An electronics box, 197 mm long, is pushed by hand onto a sensor's steel neck. The sleeve is the box's mouth: it centres, carries and earths the box. Distances are along the neck's axis from the front plate's outer face.

- Neck: 44 mm outside, 40 mm bore; its end rests 1.5 mm in front.
- O-ring, 43.5 × 3 mm, on the neck: to be squeezed 10 to 30% by a hand-turned collar with an M54 × 1.5 thread, whose lip stops 17.5 mm in front.
- Front plate: 3 mm thick, 54.4 mm hole, four countersunk M3 holes on a 68 mm circle at 0, 90, 180 and 270°.
- Chassis: starts 9 mm behind, with M3 holes on the same circle at 45, 135, 225 and 315°.
- Socket: 39.5 mm body through the middle, flange against the same rear plane, M3 holes on a 47 mm circle at 0 and 180°.

The box weighs at most 44 N. Yearly need: 1,000.

All the main fits are round and share one axis, so the sleeve is turned from 6061-T6 bar, then drilled and tapped. It is anodised, with bore, shoulder and back masked bare to earth the neck to the chassis.

The 44.1 mm bore ends at a shoulder where the neck stops. Its straight part is 11.85 mm long. With 0.1 mm play the rear of the box could sag 0.1 × 197 / 11.85 = 1.7 mm, so the O-ring has to take up the play.

A 45° cone, 3.15 mm deep, opens the mouth. Cone, neck and collar lip leave room for a 2.46 mm circle, which squeezes the 3 mm cord by 18%. The sleeve ends 1 mm short of the lip, so the collar presses on the ring and not on metal.

The 78 mm flange fills the 6 mm between front plate and chassis, and its eight M3 threads hold both. Two blind M3 threads hold the socket. The 39.8 mm throat clears the socket's body by 0.15 mm all round.

The part in OpenSCAD (millimetres):

```openscad
// Sleeve.

$fn = 180;

SENSOR_X = 53.5;
NECK_END = -52;
QUARTERS = [0, 90, 180, 270];
DIAGONALS = [45, 135, 225, 315];
FRONT_T = 3;
COLLAR_X = 4.5;
COLLAR_L = 16;
COLLAR_LIP = 3;
COLLAR_THREAD = 54;
COLLAR_CHAMFER = 1;
SLEEVE_D = 78;
SLEEVE_T = 6;
SLEEVE_BORE = 44.1;
SLEEVE_THROAT = 39.8;
SLEEVE_CONE = 3.15;
SLEEVE_SCREW_R = 34;
SOCKET_SCREW_R = 23.5;
SOCKET_TAP = 6;
SOCKET_DRILL = 7.5;
LIP_X = COLLAR_X + COLLAR_L - COLLAR_LIP;
SLEEVE_BACK = -FRONT_T - SLEEVE_T;
SLEEVE_END = LIP_X - 1;
eps = 0.01;

// Places on a circle, pointing along its axis.
module around(r, angles, z = 0) {
    for (a = angles)
        rotate([0, 0, a]) translate([r, 0, z]) children();
}

module shaft(d, z0, z1) {
    translate([0, 0, min(z0, z1)]) cylinder(d = d, h = abs(z1 - z0));
}

// A blind thread from z = 0 downward, with its core hole.
module tapped(d, pitch, thread, drilled) {
    shaft(d, eps, -thread);
    shaft(d - pitch, eps, -drilled);
}

module body() {
    rotate_extrude()
        polygon([
            [SLEEVE_THROAT / 2, SLEEVE_BACK],
            [SLEEVE_D / 2, SLEEVE_BACK],
            [SLEEVE_D / 2, -FRONT_T],
            [COLLAR_THREAD / 2, -FRONT_T],
            [COLLAR_THREAD / 2, SLEEVE_END - COLLAR_CHAMFER],
            [COLLAR_THREAD / 2 - COLLAR_CHAMFER, SLEEVE_END],
            [SLEEVE_BORE / 2 + SLEEVE_CONE, SLEEVE_END],  // wedges the O-ring onto the neck
            [SLEEVE_BORE / 2, SLEEVE_END - SLEEVE_CONE],
            [SLEEVE_BORE / 2, SENSOR_X + NECK_END],
            [SLEEVE_THROAT / 2, SENSOR_X + NECK_END]
        ]);
}

difference() {
    body();
    around(SLEEVE_SCREW_R, concat(QUARTERS, DIAGONALS))
        shaft(3, SLEEVE_BACK - eps, -FRONT_T + eps);
    around(SOCKET_SCREW_R, [0, 180], SLEEVE_BACK)
        rotate([180, 0, 0]) tapped(3, 0.5, SOCKET_TAP, SOCKET_DRILL);
}
```
